This is the floor of a mower's 14 L petrol tank, and also what fastens the tank to the deck. x is from the centre line, y rearward.

Interfaces:
- Tank walls of 1.5 mm steel are welded round its upper face: outside x −54 to 322, y 0 to 140.
- The flat deck below has M6 threads at x −10 and 290, y −11 and 172.
- A heat shield stands behind the tank, its rear face at y 160.
- The hood's front, with a screen inside it, reaches back to y −23. A hood rail on the left begins at x 323.5.

Demands:
- Fuel-tight for life under engine vibration, with about 11 kg of fuel.
- The tank comes off with a spanner from above.
- 200 a year.

A plate larger than the tank does both jobs: the walls are welded to it, and its margins take the bolts. No bolt then passes through the fuel space, and no feet have to be added.

I use 3 mm S235, twice the walls' thickness, so that vibration works at the plate and not at the thin walls' seams. It lies flat on the deck. It is laser-cut.

The margins follow the room. In front there are 22 mm, enough for a bolt head and 1 mm short of the hood's screen. Behind there are 45 mm, which puts the rear bolts past the heat shield, where a socket reaches them. On the left only 1 mm is possible beside the hood's rail, and on the right 4 mm is enough for the weld. The four holes are 6.6 mm for M6, and the corners are rounded by 6 mm.

CAD program (build123d, mm):

```python
"""Tank base."""

from math import acos, sin, tan
from build123d import *

CLEAR = {3: 3.4, 4: 4.5, 5: 5.5, 6: 6.6, 8: 9, 10: 11, 12: 13.5, 16: 17.5}  # ISO 273 clearance holes
TANK_X = (-54, 322)
TANK_BASE_T = 3
TANK_BASE_Y, TANK_BOLTS_X, TANK_BOLTS_Y = (-22, 185), (-10, 290), (-11, 172)


def outline_face(points):
    """A face through corners (u, v) or (u, v, radius)."""
    ends, edges = [], []
    for before, here, after in zip([points[-1], *points], points, [*points[1:], points[0]]):
        p = Vector(*here[:2])
        if len(here) == 2:
            ends.append((p, p))
            continue
        a, b = (Vector(*before[:2]) - p).normalized(), (Vector(*after[:2]) - p).normalized()
        half, r = acos(a.dot(b)) / 2, here[2]
        ends.append((p + a * (r / tan(half)), p + b * (r / tan(half))))
        edges.append(Edge.make_three_point_arc(ends[-1][0], p + (a + b).normalized() * (r / sin(half) - r), ends[-1][1]))
    edges += [Edge.make_line(a[1], b[0]) for a, b in zip(ends, [*ends[1:], ends[0]]) if (a[1] - b[0]).length > 1e-6]
    return Face(Wire(edges))


class Outline(BaseSketchObject):
    """A polygon; a corner with a third number is rounded by that radius."""

    def __init__(self, *points, mode=Mode.ADD):
        super().__init__(outline_face(points), mode=mode)


def holes(points, d):
    """Round holes in the open sketch."""
    with Locations(*points):
        Circle(d / 2, mode=Mode.SUBTRACT)


def box_corners(u0, u1, v0, v1, radius=None):
    return [(u, v, radius) if radius else (u, v) for u, v in ((u0, v0), (u1, v0), (u1, v1), (u0, v1))]


TANK_HOLES = [(x, y) for x in TANK_BOLTS_X for y in TANK_BOLTS_Y]

with BuildPart() as part:
    with BuildSketch():
        Outline(*box_corners(TANK_X[0] - 4, TANK_X[1] + 1, *TANK_BASE_Y, 6))
        holes(TANK_HOLES, CLEAR[6])
    extrude(amount=TANK_BASE_T)

result = part.part
```
